A heated aluminium plate hangs from a carrier on four posts and is pushed down onto sample tubes by a spring around each post. Please design the post.

Datum is the plate's upper face. The plate is 4 mm thick, with a through M3 thread countersunk to 4.2 mm. Its lower face bears on the tubes and must stay free. The carrier is 2 mm thick, with a 5.4 mm hole. At rest its underside lies 10 mm above the datum, and the post must stop it there against the spring's 14 N. When the tubes are pressed, the carrier slides up to 3 mm down the post. The spring is 6.7 mm inside. With the plate raised, the top of the post enters a 10 mm hole in the lid's frame.

The plate reaches 110 °C. Annual quantity: 6,000.

A shoulder screw does all of this, and at 6,000 a year it can be cold headed from C10C wire with a rolled thread and zinc plating. Nothing is undercut, so it needs no turning.

The shoulder is 5 mm across, which runs freely in the carrier and inside the spring. It is 12 mm long: 10 mm for the spring plus 2 mm for the carrier, so the head stops the carrier at the right height.

The head is 8 mm across and 2.5 mm high. It overlaps the 5.4 mm hole by 1.3 mm all round and passes the 10 mm hole with 1 mm to spare. A 3 mm hexagon socket, 2 mm deep, drives it.

The M3 thread is 3.7 mm long and ends 0.3 mm short of the plate's lower face. It carries only the 14 N, about 3 MPa, since the spring presses on the plate directly. Thread locker secures it.

The model, in CadQuery:

```python
"""Platen post."""

import math

import cadquery as cq

SHEET = 2
PLATEN_T = 4
POST_D = 5
SPRING_L = 10


def turned(points):
    """A half section (r, z), revolved."""
    return cq.Workplane("XZ").polyline(points).close().revolve(360, (0, 0, 0), (0, 1, 0))


PLATEN_POST = dict(thread=3, pitch=0.5, thread_l=PLATEN_T - 0.3, d=POST_D, shoulder=SPRING_L + SHEET, head=8, head_h=2.5, key=3)
SOCKET_DEPTH = 2


def shoulder_screw(thread, pitch, thread_l, d, shoulder, head, head_h, key):
    """The shoulder's seat lies at z = 0."""
    body = turned([(0, -thread_l), (thread / 2 - pitch * 0.7, -thread_l), (thread / 2, pitch * 0.7 - thread_l), (thread / 2, 0), (d / 2, 0), (d / 2, shoulder),
                   (head / 2, shoulder), (head / 2, shoulder + head_h), (0, shoulder + head_h)])
    socket = (
        cq.Workplane("XY")
        .workplane(offset=shoulder + head_h)
        .polygon(6, key / math.cos(math.pi / 6))
        .extrude(-SOCKET_DEPTH)
    )
    return body.cut(socket)


result = shoulder_screw(**PLATEN_POST)
```
